Seen from behind, this is the right-hand wall of an air-cooled laboratory chiller: it lets fan air out through openings at most 6 mm wide, carries only its own weight, and must come off without tools once the cover is lifted. In mm from the cabinet's centre plane (x), rear face (y) and floor (z), it meets two ledges at z 572.3 that span x 156 to 180.8, one from y 8 to 57 and one from y 601 to 613; a base flange 3.4 mm thick, with its outer face at x 179.1 and its lower edge at z 48; and the cover, whose lip lies at x 182.8 above z 555 and whose underside is at z 573.8. The fan stands at y 500 and blows rearward, a snap-in hand pull needs an 88 x 22 mm opening at y 555, z 391, and 2,000 panels are made a year. The chiller runs on 120 V mains, so the panel must be earthed: a 6.3 mm tab on its inner face at y 448, z 150 takes a push-on wire from the base.

The panel has to hang, stay put and lift away without screws, and bends in one sheet do all three. It is 1.21 mm DC01 steel, cut flat, bent and powder coated. The coat insulates it from ledges and base, so the earth tab, a bought piece that the program leaves out, is stud-welded on before coating and its blade masked. The wire pulls off by hand.

The top flange lies over both ledges and takes the weight. Its inner edge turns down as a rail that fits between the ledges with 0.6 mm at each end, so the panel cannot slide forward or back. At the foot an open hem hooks under the base flange. Its mouth is 6 mm wide for a 3.4 mm flange, which leaves room to tilt the top outward and then drop the hem free. With the cover on, its lip stands 0.8 mm outside the panel and stops that tilt.

Four columns of 45 slots, each 63.5 x 4.8 mm, lie between y 59 and 351, well behind the fan. They open 180 x 300 mm² = 0.054 m².

CAD program (build123d, mm):

```python
"""Right panel."""

from itertools import pairwise
from build123d import *

DEPTH = 620
HEIGHT = 575
SKIRT = 45
T = 1.21
SIDE_X, SIDE_Y, SIDE_PLAY = 182, (48, 609), 0.6
HANGER_X = 166
RAIL_X = 160
WALL_X = SIDE_X - T
REAR_RETURN = 57
FRONT_RETURN = 19
HEM_R = 3
SLOT_L = 63.5
SLOT_W = 4.8
SLOT_PITCH = 7.95
FIELD_PITCH = 76.2
SIDE_ROWS = [501 - FIELD_PITCH * f - SLOT_PITCH * i for f in range(5) for i in range(9)]
SIDE_COLUMNS = [91 + FIELD_PITCH * i for i in range(4)]
PULL_Y, PULL_Z, PULL_L, PULL_W = {1: 555, -1: 540}, 391, 88, 22  # y by side: 1 is this panel, -1 the left-hand one
Z = Vector(0, 0, 1)
CUT = Mode.SUBTRACT


def folded(plane, corners, start, end, t=T):
    """Bent sheet. The corners trace one face of its section; the metal lies to their left."""
    points = [Vector(c) for c in corners]
    left = [Z.cross(b - a).normalized() for a, b in pairwise(points)]
    inner = [p + (u + v) * (t / (1 + u.dot(v))) for p, u, v in zip(points, left[:1] + left, left + left[-1:])]
    with BuildSketch(plane.offset(start)) as section:
        Polygon(*points, *inner[::-1], align=None)
        for p, q, (u, v) in zip(points[1:], inner[1:], pairwise(left)):
            for corner, radius in zip((q, p) if u.cross(v).Z > 0 else (p, q), (t, 2 * t)):
                fillet(section.vertices().sort_by_distance(corner)[0], radius)
    extrude(section.sketch, end - start, dir=plane.z_dir)


pull_y = PULL_Y[1]

first, last = REAR_RETURN + SIDE_PLAY, DEPTH - FRONT_RETURN - SIDE_PLAY
with BuildPart() as panel:
    folded(Plane.XZ, [(SIDE_X, SKIRT + 5), (SIDE_X, HEIGHT - T), (HANGER_X, HEIGHT - T)], -SIDE_Y[0], -SIDE_Y[1])
    folded(Plane.XZ, [(HANGER_X, HEIGHT - T), (RAIL_X, HEIGHT - T), (RAIL_X, HEIGHT - 10)], -first, -last)
    with BuildSketch(Plane.XZ.offset(-first)):  # an open hem hooks under the base
        with Locations((WALL_X - HEM_R, SKIRT + T + HEM_R)):
            Circle(HEM_R + T)
            Circle(HEM_R, mode=CUT)
            Rectangle(10, 5, align=(Align.CENTER, Align.MIN), mode=CUT)
            with GridLocations(2 * HEM_R + T, 0, 2, 1):
                Rectangle(T, 7, align=(Align.CENTER, Align.MIN))
    extrude(amount=first - last)
    with BuildSketch(Plane.YZ.offset(WALL_X)):
        with Locations([(y, z) for y in SIDE_COLUMNS for z in SIDE_ROWS]):
            SlotOverall(SLOT_L, SLOT_W)
        with Locations((pull_y, PULL_Z)):
            Rectangle(PULL_L, PULL_W)
    extrude(amount=T, mode=CUT)

result = panel.part
```
